A planetary gearbox needs a rear housing that closes it, carries two bearings and holds the motor's adapter. z runs rearward from its joint with the gear housing.

- Gear housing: 55 mm bore, 4.2 deep, to be sealed; four M2.5 threads at radius 30.9, first at 58.5 degrees; 3 mm dowel at the same radius, at -58.5 degrees.
- A 47 mm planet cage turns inside that bore, up to z = -0.5.
- Output bearing, 42 outside, z = 0 to 12, with a 0.5 shim behind it.
- Input bearing, 30 outside, z = 13.7 to 20.7; lip seal 20 x 30 x 5 from 22.
- Adapter at z = 25.5: bore 41; four M4 screws at radius 25, first at 20 degrees; 3 mm dowel 24.3 below the axis.
- Four M5 mounting bolts, heads 8.5, pass the corners on a 70 mm circle.
- Loads: 1.45 kN radial, 760 N rearward.
- IP65, low mass. 3,000 a year.

Mass counts and the loads are moderate, so this is 6061-T6, turned from bar at both ends and anodised black. It is mostly round, so a casting die would save little.

The spigot is 3.7 mm long with an O-ring groove. Its 48 mm bore clears the turning cage by 0.5 mm a side. Behind the output bearing, the shim rests on a shoulder that takes the 760 N. A 1.2 mm web with a 27 mm bore then separates the two bearings, and a circlip groove holds the input bearing against it.

The front 18 mm is square with notched corners, so the mounting bolts pass. The lobes left beside the notches have room for the M2.5 screws' 5.5 mm counterbores, which are 3 mm deep and sink the heads. Behind the square, a 56 mm neck carries the M4 threads and a 41 mm register for the adapter.

The part in CadQuery (millimetres):

```python
"""Input housing."""

from math import cos, dist, radians, sin, tan
import cadquery as cq

PRESS = 0.02
G5 = 0.005
SNUG = 0.01  # play of the spigot and the register in their bores, on diameter
LEAD, EDGE = 0.5, 0.3  # lead-in chamfer, broken edge
PITCH = {2: 0.4, 2.5: 0.45, 3: 0.5, 4: 0.7, 5: 0.8, 8: 1.25}
TAP_DRILL = {2: 1.6, 2.5: 2.05, 3: 2.5, 4: 3.3, 5: 4.2, 8: 6.8}
CLEAR = {2: 2.2, 2.5: 2.9, 3: 3.4, 4: 4.5}
COUNTERBORE = {2.5: 5.5, 4: 7.5}
DRILL_POINT = 140
DOWEL_D = 3
DOWEL_IN = 5
REAMING_STOCK = 0.2
CORD_DEPTH = 0.8
CORD_GROOVE = 1.4
CAGE_BEARING = (20, 42, 12)
HUB_BEARING = (17, 30, 7)
HUB_BORE_CLIP = (31.4, 1.2, -3, -4.8)
CLIP_PLAY = 0.1
SIDE = 60
BODY_CORNER = 69
NOTCH = 20
NOTCH_R = 5
SEAM = 0.2
SPIGOT_D, SPIGOT_L = 55, 3.7
CASE_SCREW = 2.5
CASE_SCREW_R = 30.9
CASE_SCREW_ANGLE = 58.5
CAGE_D = 47
SQUARE_L = 18
NECK_D = 56
INPUT_L = 25.5
REGISTER_D, REGISTER_L = 41, 1.5
SHIM_T = 0.5
INPUT_WEB_Z, INPUT_WEB_T, INPUT_WEB_BORE = CAGE_BEARING[2] + SHIM_T, 1.2, 27
HUB_BEARING_Z = INPUT_WEB_Z + INPUT_WEB_T
INPUT_GROOVE = (HUB_BORE_CLIP[0], HUB_BEARING_Z + HUB_BEARING[2], HUB_BORE_CLIP[1] + CLIP_PLAY)
CASE_SCREW_SEAT, ADAPTER_DOWEL = 15, (0, -24.3)
INPUT_OUTSIDE = [(SPIGOT_D - SNUG, -SPIGOT_L, LEAD), (SPIGOT_D - SNUG, 0), (BODY_CORNER, 0), (BODY_CORNER, SQUARE_L), (NECK_D, SQUARE_L),
                 (NECK_D, INPUT_L, EDGE), (REGISTER_D - SNUG, INPUT_L), (REGISTER_D - SNUG, INPUT_L + REGISTER_L, EDGE)]
INPUT_INSIDE = [(CAGE_D + 1, -SPIGOT_L, EDGE), (CAGE_D + 1, 0), (CAGE_BEARING[1] + G5, 0, LEAD), (CAGE_BEARING[1] + G5, INPUT_WEB_Z),
                (INPUT_WEB_BORE, INPUT_WEB_Z), (INPUT_WEB_BORE, HUB_BEARING_Z), (HUB_BEARING[1] + G5, HUB_BEARING_Z),
                (HUB_BEARING[1] + G5, INPUT_L + REGISTER_L, LEAD)]
SPIGOT_GROOVE = (SPIGOT_D - 2 * CORD_DEPTH, -1 - CORD_GROOVE, CORD_GROOVE)
ADAPTER_SCREW = 4
ADAPTER_SCREW_R = 25
ADAPTER_SCREW_ANGLE = 20
ADAPTER_THREAD = 7.5


def polar(radius, angle):
    return radius * cos(radians(angle)), radius * sin(radians(angle))


def circle_of(radius, count, start=0):
    return [polar(radius, start + 360 * k / count) for k in range(count)]


def square_of(x, y):
    return [(x, y), (-x, y), (-x, -y), (x, -y)]


def corners(profile):
    """The (radius, z) points of a closed turned profile, with its chamfers drawn out."""
    plain, points = [(p[0] / 2, p[1]) for p in profile], []
    for k, (r, z) in enumerate(plain):
        if len(profile[k]) == 2:
            points.append((r, z))
            continue
        for other in plain[k - 1], plain[(k + 1) % len(plain)]:
            share = profile[k][2] / dist(other, (r, z))
            points.append((r + (other[0] - r) * share, z + (other[1] - z) * share))
    return points


def section(outside, inside=None):
    """Half of a turned piece's section, from its outer and inner profiles, both listed from front to rear."""
    inside = inside or [(0, outside[0][1]), (0, outside[-1][1])]
    return corners(outside + inside[::-1])


def open_profile(profile, way):
    """The (radius, z) points of an outer (way = -1) or inner (way = 1) profile, with the chamfers at its ends."""
    return corners([(profile[0][0] + 4 * way, profile[0][1]), *profile, (profile[-1][0] + 4 * way, profile[-1][1])])[1:-1]


def bore(inside):
    """Half of the section of the room that an inner profile leaves."""
    points = open_profile(inside, 1)
    return [(0, points[0][1]), *points, (0, points[-1][1])]


def groove(bottom, z, width, depth=1):
    """The section of a groove: outward from its bottom, or inward with a negative depth."""
    return section([(bottom + 2 * depth, z), (bottom + 2 * depth, z + width)], [(bottom, z), (bottom, z + width)])


def drilled(d, depth, length=0, major=0):
    """The section of a blind hole from z = 0 downward, with its drill point; the first length of it at a thread's major diameter."""
    mouth = [(major, 0), (major, -length), (d, -length)] if major else [(d, 0)]
    return section([(0, 0), *mouth, (d, -depth)], [(0, -depth - d / 2 / tan(radians(DRILL_POINT / 2)))])


def turned(points):
    """The solid that a half section sweeps about the z axis."""
    return cq.Workplane("XZ").polyline(points).close().revolve(360, (0, 0, 0), (0, 1, 0))


def drill_depth(size, thread):
    return thread + 2 * PITCH[size]


def tapped_hole(size, thread):
    return turned(drilled(TAP_DRILL[size], drill_depth(size, thread), thread, size))


def dowel_seat(d=DOWEL_D):
    return turned(drilled(d - REAMING_STOCK, DOWEL_IN + 1, DOWEL_IN + 0.2, d - PRESS))


def notched_body(length):
    """The gearbox's body: the corners are notched for the heads of the mounting bolts."""
    notches = (
        cq.Workplane("XY")
        .pushPoints(square_of(NOTCH + SIDE / 4, NOTCH + SIDE / 4))
        .rect(SIDE / 2, SIDE / 2)
        .extrude(length)
        .edges("|Z")
        .fillet(NOTCH_R)
    )
    return (
        cq.Workplane("XY")
        .rect(SIDE, SIDE)
        .extrude(length)
        .intersect(cq.Workplane("XY").circle(BODY_CORNER / 2).extrude(length))
        .cut(notches)
    )


CASE_SCREWS = circle_of(CASE_SCREW_R, 4, CASE_SCREW_ANGLE)
CASE_DOWEL = polar(CASE_SCREW_R, -CASE_SCREW_ANGLE)
ADAPTER_SCREWS = circle_of(ADAPTER_SCREW_R, 4, ADAPTER_SCREW_ANGLE)

housing = (
    notched_body(SQUARE_L)
    .faces("<Z").edges().chamfer(SEAM)
    .faces(">Z").edges().chamfer(EDGE)
    .union(turned(section(INPUT_OUTSIDE[:2])))
    .union(turned(section(INPUT_OUTSIDE[4:])))
    .cut(turned(bore(INPUT_INSIDE)))
    .cut(turned(groove(*SPIGOT_GROOVE)))
    .cut(turned(groove(*INPUT_GROOVE, -2)))
    .copyWorkplane(cq.Workplane("XY", origin=(0, 0, SQUARE_L)))
    .pushPoints(CASE_SCREWS)
    .cboreHole(CLEAR[CASE_SCREW], COUNTERBORE[CASE_SCREW], SQUARE_L - CASE_SCREW_SEAT)
)
for x, y in ADAPTER_SCREWS:
    housing = housing.cut(tapped_hole(ADAPTER_SCREW, ADAPTER_THREAD).translate((x, y, INPUT_L)))
housing = housing.cut(dowel_seat().translate((*ADAPTER_DOWEL, INPUT_L)))
# turned to enter the face that looks forward
housing = housing.cut(dowel_seat().rotate((0, 0, 0), (1, 0, 0), 180).translate((*CASE_DOWEL, 0)))

result = housing
```
